The drone's main battery disconnect sits in the right wall of the nose, and the wall is too thin and too curved to clamp it. Design the seat that holds it.

The wall is 0.8 mm thick, with a 25 mm hole square to the surface at x 712, z 423 (millimetres, x forward, z from the ground). Around it the pod is 122 half-wide with its crown at z 524 at x 700, and 110 and 502 at x 800. It is widest at z 370; the quarters above are cubic with handles of 0.62.

The disconnect has an M20 neck, a 24 mm flange outside and a nut inside, 24 mm across flats, and clamps 4 mm. Someone pulls or pushes its key with up to 100 N. Rain, −20 to 50 °C. 150 a year.

One side of this seat must match a curved wall and the other must be flat for a nut. Printing in PA12 powder gives both without a tool.

The seat is bonded inside the wall. Its 37 mm flange follows the curve, less a thin glue line, and its back is flat, so the nut's 27.7 mm corners rest fully on it. A 24.6 mm boss passes the 25 mm hole and ends in a flat face for the disconnect's flange. From that face to the back is the 4 mm grip. The bore is 20.4 mm for the M20 neck.

Pulling the key draws the flange against the wall from inside. Pushing it loads the glue: 100 N on the ring between 25 and 37 mm, 584 mm², is 0.17 MPa.

The model, in CadQuery:

```python
"""Disconnect seat. Bonded inside the wall, which its flat boss passes."""

from math import atan2, cos, radians, sin, tan
import cadquery as cq

LEFT, RIGHT = 1, -1
UPPER, LOWER = 1, -1
SEAM = 0.08  # glue line between the wall and the seat
POD_ROWS = [
    (-500, 97, 303, 464), (-400, 110, 289, 479), (-300, 118, 281, 486), (-200, 122, 276, 488),
    (-100, 124, 274, 489), (0, 125, 273, 488), (100, 126, 272, 489), (200, 127, 272, 496),
    (300, 129, 272, 510), (400, 130, 272, 525), (500, 130, 273, 535), (600, 128, 275, 535),
    (700, 122, 280, 524), (800, 110, 290, 502), (880, 93, 303, 475), (945, 70, 320, 445),
    (990, 44, 338, 415), (1012, 22, 354, 392), (1020, 7, 365, 376),
]
POD_WIDEST_Z = 370
POD_FULLNESS = {UPPER: 0.62, LOWER: 0.74}  # 0.55 is an ellipse
POD_DRAFT = 1.5
POD_WALL = 0.8
PORT_GRIP, PORTS = 4, {
    "Disconnect seat": (712, 423, RIGHT, 25, 20), "Switch seat": (712, 423, LEFT, 14, 7),
    "Filler seat": (-320, 345, LEFT, 19, 10), "Vent seat": (-272, 330, LEFT, 19, 10),
}


def quarter(half, end):
    """Bezier points (y, z) of a quarter section, from the crown or keel to the widest line."""
    way = UPPER if end > POD_WIDEST_Z else LOWER
    full = POD_FULLNESS[way]
    return [(0, end), (full * half, end - way * full * half * tan(radians(POD_DRAFT))),
            (half, POD_WIDEST_Z + full * (end - POD_WIDEST_Z)), (half, POD_WIDEST_Z)]


def pod_section(x, half, keel, crown):
    curves = [[cq.Vector(x, side * y, z) for y, z in quarter(half, end)][::order] for side, end, order in
              ((LEFT, keel, 1), (LEFT, crown, -1), (RIGHT, crown, 1), (RIGHT, keel, -1))]
    return cq.Wire.assembleEdges([cq.Edge.makeBezier(points) for points in curves])


def pod_rows(inset):
    rows = []
    for k, (x, half, keel, crown) in enumerate(POD_ROWS):
        aft, ahead = POD_ROWS[max(k - 1, 0)], POD_ROWS[min(k + 1, len(POD_ROWS) - 1)]
        lean = atan2(aft[1] - ahead[1], ahead[0] - aft[0])
        step = inset * cos(lean)
        rows.append((x - inset * sin(lean), half - step, keel + step, crown - step))
    return rows


def hull(inset=0):
    """The pod as a solid, so far inside its skin."""
    return cq.Solid.makeLoft([pod_section(*row) for row in pod_rows(inset)])


def touching(start, way):
    """The plane that touches the pod where a line leaves it; its X points forward."""
    pod, start, way = hull(), cq.Vector(*start), cq.Vector(*way)
    inside = cq.Edge.makeLine(start, start + way * 500).intersect(pod)
    point = max((v.Center() for v in inside.Vertices()), key=lambda p: p.dot(way))
    skin = min(pod.Faces(), key=lambda face: face.distance(cq.Vertex.makeVertex(*point.toTuple())))
    normal = skin.normalAt(point)
    return cq.Plane(point, cq.Vector(1, 0, 0) - normal * normal.x, normal)


def port(name):
    x, z, side, *_ = PORTS[name]
    return touching((x, 0, z), (0, side, 0))


name = "Disconnect seat"

plane, (hole, neck) = port(name), PORTS[name][3:]
base = cq.Workplane(plane).workplane(offset=-PORT_GRIP)

flange = base.circle((hole + 12) / 2).extrude(PORT_GRIP + 1).intersect(cq.Workplane(obj=hull(POD_WALL + SEAM)))
boss = base.circle((hole - 0.4) / 2).extrude(PORT_GRIP)
bore = base.circle((neck + 0.4) / 2).extrude(PORT_GRIP)

result = flange.union(boss).cut(bore)
```
